- Plate between the body and the soft foot of a suction pool cleaner. It also keeps a loose, turning disc from lifting off the foot.
- Datum: floor z = 0, foot axis x = y = 0.
- Above: the body's underside at z = 22. At x = -23 and 27, y = ±27.5 it has cones 1 mm high, 7.6 mm across at the root and 5.4 at the tip, each round a 3.5 mm screw.
- Below: the disc's hub, radius 54.5 to 58.5 at its top, z = 18.5; it needs 0.5 mm to run.
- The foot is soft and creeps. At each screw it is 5.0 mm thick with an 8.2 mm hole, and may be squeezed by 0.3 mm.
- The foot's inlet wall, 64 x 35 with 12 mm corners, centred at x = 4, comes up through the plate.
- A screw head 6.6 mm across and 2.9 high hangs from z = 22 at x = -36, y = -27.5.
- Screw tension: 570 N each. Chlorinated water. 50,000 a year.

The body's face at z = 22 and the running gap above the disc leave 3 mm, so this is a 3 mm plate. At 130 mm across it covers the top of the disc's hub and reaches 6.5 mm beyond it.

The foot would creep under 570 N and the screws would go loose. I therefore give the plate four sleeves, 8 mm across and 4.7 mm long, that pass through the foot's holes. The washers stop on them after squeezing the foot by 0.3 mm. Round the 3.8 mm screw hole each sleeve has 39 mm², so it carries 15 MPa, or 18 MPa at its chamfered end, which suits a rigid plastic such as ASA.

Seats for the body's four cones centre the plate before the screws go in. The opening clears the inlet wall by 0.2 mm, and a 9 mm hole clears the hanging screw head. It all draws straight up and down, so a two-part injection mould is enough.

CAD program (FreeCAD, mm):

```python
"""Flange. Here z = 0 is the plate's underside, 19 mm above the floor."""

import FreeCAD as App
import Part
from FreeCAD import Vector
from math import radians, tan

BORE_DRAFT = 0.6
PLAY = 0.2  # a side, between mouldings
FLANGE_Z = 19
BASE_Z = 22
INLET_X, INLET_L, INLET_W, INLET_R = 4, 60, 31, 10
FLANGE_D = 130
BOSS_D, BOSS_Y, BOSS_CONE = 8, 27.5, 1
FRONT_BOSS_X, REAR_BOSS_X, BAFFLE_BOSS_X = -23, 27, -36
FOOT_SCREWS = [(x, side * BOSS_Y) for x in (FRONT_BOSS_X, REAR_BOSS_X) for side in (-1, 1)]
CLEAR_D = 3.8
HEAD_ROOM_D = 9
SLEEVE_D = 8
SLEEVE_L = 4.7


def run(depth, angle=BORE_DRAFT):
    """What a draft gains over a depth."""
    return depth * tan(radians(angle))


def pin(d, root, tip):
    """A cored hole along Z, d across at its tip and wider toward its root above."""
    return Part.makeCone(d / 2, d / 2 + run(root - tip), root - tip, Vector(0, 0, tip))


def boss_cone(grow=0):
    """The cone under a screw pillar that centres the flange; with grow, its seat there."""
    r = BOSS_D / 2 - PLAY + grow
    return Part.makeCone(r - 1.1 * BOSS_CONE, r, BOSS_CONE, Vector(0, 0, -BOSS_CONE))


def inlet(height, grow=0):
    length, width = INLET_L + 2 * grow, INLET_W + 2 * grow
    box = Part.makeBox(length, width, height, Vector(INLET_X - length / 2, -width / 2, 0))
    corners = [e for e in box.Edges if e.BoundBox.ZLength > height / 2]
    return box.makeFillet(INLET_R + grow, corners)


def make_flange():
    thick = BASE_Z - FLANGE_Z
    part = Part.makeCylinder(FLANGE_D / 2, thick)
    rim = [e for e in part.Edges if e.CenterOfMass.z > thick - 0.01]
    part = part.makeFillet(1.2, rim)
    part = part.cut(inlet(thick, 2 + PLAY))

    r = SLEEVE_D / 2
    sleeve = Part.makeCone(r, r + run(SLEEVE_L), SLEEVE_L - 0.3, Vector(0, 0, 0.3 - SLEEVE_L))
    sleeve_end = Part.makeCone(r - 0.3, r, 0.3, Vector(0, 0, -SLEEVE_L))
    sleeve = sleeve.fuse(sleeve_end)
    seat = boss_cone(PLAY / 2).translated(Vector(0, 0, thick))
    hole = pin(CLEAR_D, thick, -SLEEVE_L)

    places = [Vector(x, y, 0) for x, y in FOOT_SCREWS]
    part = part.multiFuse([sleeve.translated(p) for p in places]).removeSplitter()
    for p in places:
        part = part.cut(seat.translated(p)).cut(hole.translated(p))

    # room for the baffle screw's head
    part = part.cut(Part.makeCylinder(HEAD_ROOM_D / 2, thick, Vector(BAFFLE_BOSS_X, -BOSS_Y, 0)))
    return part.removeSplitter()


result = make_flange()
Part.show(result)
```
